- Spinning part of a thumb-operated scooter bell: it carries two loose steel washers that fly out and hit the dome.
- Datum: the seat that it turns on. Axis: a fixed 3 mm post, whose 6 mm collar starts 17.4 mm above the datum.
- Driven by a gear of 22 teeth, module 0.7, profile shift −0.3, 11.2 mm away and 0 to 3 mm above the datum. Nothing else stops that gear from lifting off its peg.
- A full thumb stroke turns the gear about 250°. Three strikes are wanted per stroke.
- Washers: 9 mm outside, 4.3 mm bore, 0.8 mm thick.
- The dome is 39.8 mm across inside, and its roof is 18.6 mm above the datum. Roof and wall meet in a round of 9.9 mm inside radius. One dent comes in to about 17.3 mm from the axis at 13.6 mm height.
- Outdoors; 100,000 a year.

Two washers and three strikes mean one and a half turns, or 540°. From 250° that needs a ratio of about 2.2, so the pinion has 10 teeth. A profile shift of +0.3 strengthens these small teeth and matches the gear's.

Above the pinion the stem widens to 9.4 mm. It overlaps the gear's teeth with 0.3 mm of clearance and so holds the gear down.

The arm's top is at 13.2 mm, level with the dent. It carries a pin 12.3 mm out on each side. The pins are about 2.2 mm thick in a 4.3 mm bore, so each washer can fly out 1 mm. It then reaches 17.8 mm and hits the dent, while the arm itself stops at 15.6 mm. The dome above keeps the washers on: over their outer edges its round comes down to 15.9 mm, below the pins' tips at 17.2 mm.

A boss on top leaves 0.6 mm of end play under the collar. Acetal runs dry on the steel post and moulds in one piece, parted at the arm's top face.

CAD program (CadQuery, mm):

```python
"""Bell rotor."""

import math
import cadquery as cq

DRAFT = 1
DOME_T = 0.6
DOME_TOP = 49
MODULE = 0.7
PINION = 10
SHIFT = 0.3
GEAR_Z = 26.5
LEVER_T = 3
JOURNAL_H = LEVER_T + 0.3
POST_D = 3
POST_COLLAR = 1.2
STRIKER_R = 12.3
STRIKER_Z = 43
DOME_SEAT, ROTOR_Z = DOME_TOP - DOME_T, GEAR_Z + JOURNAL_H


def sin(angle):
    return math.sin(math.radians(angle))


def cos(angle):
    return math.cos(math.radians(angle))


def polar(r, angle):
    return r * cos(angle), r * sin(angle)


def lean(height, angle=DRAFT):
    return height * sin(angle) / cos(angle)


def turned(*corners):
    """A round piece from its half section (r, z)."""
    return cq.Workplane("XZ").polyline(corners).close().revolve(360, (0, 0, 0), (0, 1, 0))


def gear(teeth, shift, first):
    """Involute teeth on their root circle; the first stands at that angle."""
    r = MODULE * teeth / 2
    base, root, tip = r * cos(20), r - MODULE * (1.25 - shift), r + MODULE * (1 + shift) - 0.06
    involute = lambda radius: math.degrees(math.tan(a := math.acos(min(base / radius, 1))) - a)
    half = lambda radius: math.degrees((MODULE * (math.pi / 2 + 2 * lean(shift, 20)) - 0.06) / (2 * r)) + involute(r) - involute(radius)
    start = max(base, root)
    middle = (start + tip) / 2
    pitch = 360 / teeth
    wheel = cq.Workplane("XY").moveTo(*polar(root, first - half(start)))
    for i in range(teeth):
        angle = first + i * pitch
        wheel = (
            wheel.lineTo(*polar(start, angle - half(start)))
            .threePointArc(polar(middle, angle - half(middle)), polar(tip, angle - half(tip)))
            .lineTo(*polar(tip, angle))
            .lineTo(*polar(tip, angle + half(tip)))
            .threePointArc(polar(middle, angle + half(middle)), polar(start, angle + half(start)))
            .lineTo(*polar(root, angle + half(start)))
            .threePointArc(polar(root, angle + pitch / 2), polar(root, angle + pitch - half(start)))
        )
    return wheel.close()


def rotor_bore():
    r, height = POST_D / 2 + 0.1, DOME_SEAT - ROTOR_Z
    return turned((0, 0), (r, 0), (r + lean(height, 0.6), height), (0, height))


arm = STRIKER_Z - ROTOR_Z
pinion = gear(PINION, SHIFT, 90 + 180 / PINION).extrude(JOURNAL_H)
hub = turned((0, JOURNAL_H), (4.7, JOURNAL_H), (5.1, arm), (0, arm))
plate = (
    cq.Workplane("XY", origin=(0, 0, arm))
    .slot2D(2 * STRIKER_R + 6.6, 11.4, 90)
    .extrude(-1.5, taper=DRAFT)
)
post = (
    cq.Workplane("XY", origin=(0, 0, arm))
    .circle(3)
    .extrude(DOME_SEAT - POST_COLLAR - 0.6 - STRIKER_Z)
)
pin = turned((0, 0), (1.1, 0), (1, 4), (0, 4))

rotor = pinion.union(hub).union(plate).union(post)
for y in (STRIKER_R, -STRIKER_R):  # the strikers fly out 1 mm on these pins
    rotor = rotor.union(pin.translate((0, y, arm)))
rotor = rotor.cut(rotor_bore())

result = rotor
```
